Six brake release buttons lie sunk in the top of a robot's cast base. This part covers them until a fitter needs them.

- Window in the casting: 66 × 42 mm, corners of 6 mm radius, through a 10 mm wall with a flat, painted top.
- Four M3 screws hold the buttons' board, on a pattern of 70 × 46 mm about the middle of the window. Their heads lie 1 mm below the top face, in holes of 6.5 mm.
- The buttons' board lies 25 mm below the top face.
- Moving cables pass about 105 mm above the top face.
- It is taken off by hand without tools, perhaps a few times a year, and put back the same way.
- Hose water must stay out (IP67), and the part must stay in place under the jet.
- Cleaning agents, 0 to 45 °C.
- 1,500 a year.

No tools and a tight seal call for something soft that holds itself by its own squeeze, so I mould it in TPE.

A hollow skirt goes 7 mm into the 10 mm wall. Under the rim it is 0.2 mm larger than the window on every side, and it tapers by 3° so that its end finds the window easily. The skirt is about 2.5 mm thick, soft enough to push in by thumb.

That squeeze alone is too small to keep hose water out or to hold the cap under the jet. The taper uses it up 3.8 mm below the rim, and a soft moulding of 66 mm commonly varies by ±0.4 mm, which is 0.2 mm a side, so a small cap has none left. So the skirt has two ribs all round, 2 and 5 mm below the rim, which stand 0.8 mm outside the window on every side, and still 0.6 mm on a small cap. Their flanks slope at 45°, which leads them past the edge of the window, and TPE is soft enough to strip them from the mould.

A lip of 3 mm all round lies on the painted face and stops the cap from going through. At each corner it laps about 2 mm over the hole of a sunk screw, and 2 mm of flat face is left between that hole and the window. Above it the head stands 10 mm high: enough to take hold of, and well below the moving cables. Its sides lean in by 4°, and the top edge is rounded by 1.5 mm.

The inside is hollow up to a 3 mm top, so no wall is thicker than about 7 mm, which it reaches at the corners. The mould draws its core out of this hollow first, so that the skirt can bend inward while its ribs strip out.

CAD program (FreeCAD, mm):

```python
"""Button cap."""

import math

import FreeCAD as App
import Part
from FreeCAD import Vector

BUTTON_CAP = (66, 42, 10)
CAP_R, CAP_LIP, CAP_WALL = 6, 3, 2.5  # corner of the windows, and the caps' rim and wall
RIBS, RIB_OUT = (2, 5), 0.8  # the sealing ribs: how far below the rim, and how far outside the window


def polar(r, angle, centre):
    return centre + Vector(r * math.cos(math.radians(angle)), r * math.sin(math.radians(angle)), 0)


def oblong(length, width, radius, z):
    """The outline of a rounded rectangle at height z."""
    arcs = []
    for a, b, start in ((1, -1, -90), (1, 1, 0), (-1, 1, 90), (-1, -1, 180)):
        centre = Vector(a * (length / 2 - radius), b * (width / 2 - radius), z)
        arcs.append(Part.Arc(*(polar(radius, start + turn, centre) for turn in (0, 45, 90))))
    edges = []
    for arc, following in zip(arcs, arcs[1:] + arcs[:1]):
        edges.append(arc.toShape())
        edges.append(Part.LineSegment(arc.EndPoint, following.StartPoint).toShape())
    return Part.Wire(edges)


def drafted(size, z, height, draft):
    """A rounded rectangle (length, width, radius) raised from z, leaning in by draft."""
    length, width, radius = size
    lean = abs(height) * math.tan(math.radians(draft))
    ends = [
        oblong(length, width, radius, z),
        oblong(length - 2 * lean, width - 2 * lean, radius - lean, z + height),
    ]
    return Part.makeLoft(ends, True, True)


def cap_window(cap, grow=0):
    """The length, width and corner radius of the window under a dark cap."""
    return cap[1] + 2 * grow, cap[0] + 2 * grow, CAP_R + grow


cap = BUTTON_CAP

part = drafted((cap[1] + 2 * CAP_LIP, cap[0] + 2 * CAP_LIP, CAP_R), 0, cap[2], 4)
part = part.makeFillet(1.5, [e for e in part.Edges if abs(e.CenterOfMass.z - cap[2]) < 1e-4])

plug = drafted(cap_window(cap, 0.2), 0, -7, 3)
ribs = [drafted(cap_window(cap, RIB_OUT), -z, side, 45) for z in RIBS for side in (-1, 1)]  # the mould's core is drawn before they strip
part = part.multiFuse([plug] + ribs).removeSplitter()

part = part.cut(drafted(cap_window(cap, -CAP_WALL), -7, 7 + cap[2] - 3, 1))

result = part.removeSplitter()
Part.show(result)
```
